The drive plate of a powered hip joint stands on posts beside an upright tube. This is the most heavily bent of them.

What is fixed:
- the gap between the plate's outer face and the tube is 51 mm;
- the plate is held by one M8 screw on the post's axis, from the plate's side;
- the tube is vertical, with a 2 mm wall. The post stands on a face 25 mm wide whose corners are rounded to 4 mm, and sits on its middle line;
- the post is bent in the vertical plane along the tube, by an estimated 113 Nm, which comes and goes at every stride;
- the plate's seat must be square, since it sets the line of the hip bearings.

Indoor use. Two per machine, 600 a year.

The post itself is easily strong enough; the 2 mm tube wall is the weak point. On a plain 20 mm end, 113 Nm would press and pull with about 5.6 kN. A foot 110 mm long brings that down to about 1 kN at each end. The foot is 20 mm wide and the tube's flat only 17, so its long edges lie over the rounded corners. Welded there, it loads the tube's side walls instead of the middle of its face.

The profile is cut by laser from 20 mm S355 plate. From an 8 mm foot it narrows through 25 mm hollows to a 20 × 20 mm neck, which avoids a sharp corner under a changing load. Even the full 113 Nm at the neck, less its hole, gives 86 MPa.

The plate end is cut with stock, milled square and tapped M8, 18 mm deep.

CAD program (build123d, mm):

```python
"""Rear post. Its long foot is welded along both corners of the upright tube's face, and so bears on the tube's side walls. The origin is the middle of the plate's seat; z points to the tube, and x along it."""

from math import acos, atan2, cos, hypot, radians, sin, tan
from build123d import *

Z = Vector(0, 0, 1)
UP = (Align.CENTER, Align.CENTER, Align.MIN)
PITCH = {3: 0.5, 4: 0.7, 5: 0.8, 6: 1.0, 8: 1.25, 10: 1.5}  # ISO 261, coarse
TUBE_W = 50
FRAME_X = 365
FRAME_IN = FRAME_X - TUBE_W / 2
PLATE_T = 8
DRIVE_X = 281
DRIVE_OUT = DRIVE_X + PLATE_T
POST_D, POST_THREAD = 20, 18
POST_FOOT_L, POST_FOOT_T, POST_ROOT_R = 110, 8, 25  # the foot's length and thickness, and the radius of its hollows


def at(point, way=Z, across=None):
    """A place whose z points along way, and whose x along across."""
    return Plane(point, x_dir=across, z_dir=way).location


def outline(plane, eyes):
    """Circles (x, y, radius) joined by their tangents, anticlockwise; a negative radius is a hollow."""
    runs = []
    for (ax, ay, ar), (bx, by, br) in zip(eyes, eyes[1:] + eyes[:1]):
        turn = atan2(by - ay, bx - ax) - acos((ar - br) / hypot(bx - ax, by - ay))
        out = Vector(cos(turn), sin(turn))
        runs.append((Vector(ax, ay) + out * ar, Vector(bx, by) + out * br))
    with BuildSketch(plane) as shape:
        with BuildLine():
            for (start, end), (following, _) in zip(runs, runs[1:] + runs[:1]):
                Line(start, end)
                if (following - end).length > 1e-6:
                    TangentArc(end, following, tangent=end - start)
        make_face()
    return shape.sketch


def tap_blind(points, way, size, depth):
    """A thread of that depth, in a hole drilled three pitches deeper."""
    core, bottom = round(size - PITCH[size] + 0.01, 1) / 2, depth + 3 * PITCH[size]
    with Locations(*[at(p, way) for p in points]):
        Cylinder(size / 2, depth, align=UP, mode=Mode.SUBTRACT)
        Cylinder(core, bottom, align=UP, mode=Mode.SUBTRACT)
        with Locations((0, 0, bottom)):
            Cone(core, 0, core * tan(radians(31)), align=UP, mode=Mode.SUBTRACT)


half, end, r, sole = POST_D / 2, POST_FOOT_L / 2, POST_ROOT_R, FRAME_IN - DRIVE_OUT
instep = sole - POST_FOOT_T
flank = [(half, 0, 0), (half + r, instep - r, -r), (end, instep, 0), (end, sole, 0)]
with BuildPart() as post:
    extrude(outline(Plane.XZ, flank + [(-x, z, radius) for x, z, radius in flank[::-1]]), half, both=True)
    tap_blind([(0, 0, 0)], Z, 8, POST_THREAD)

result = post.part
```
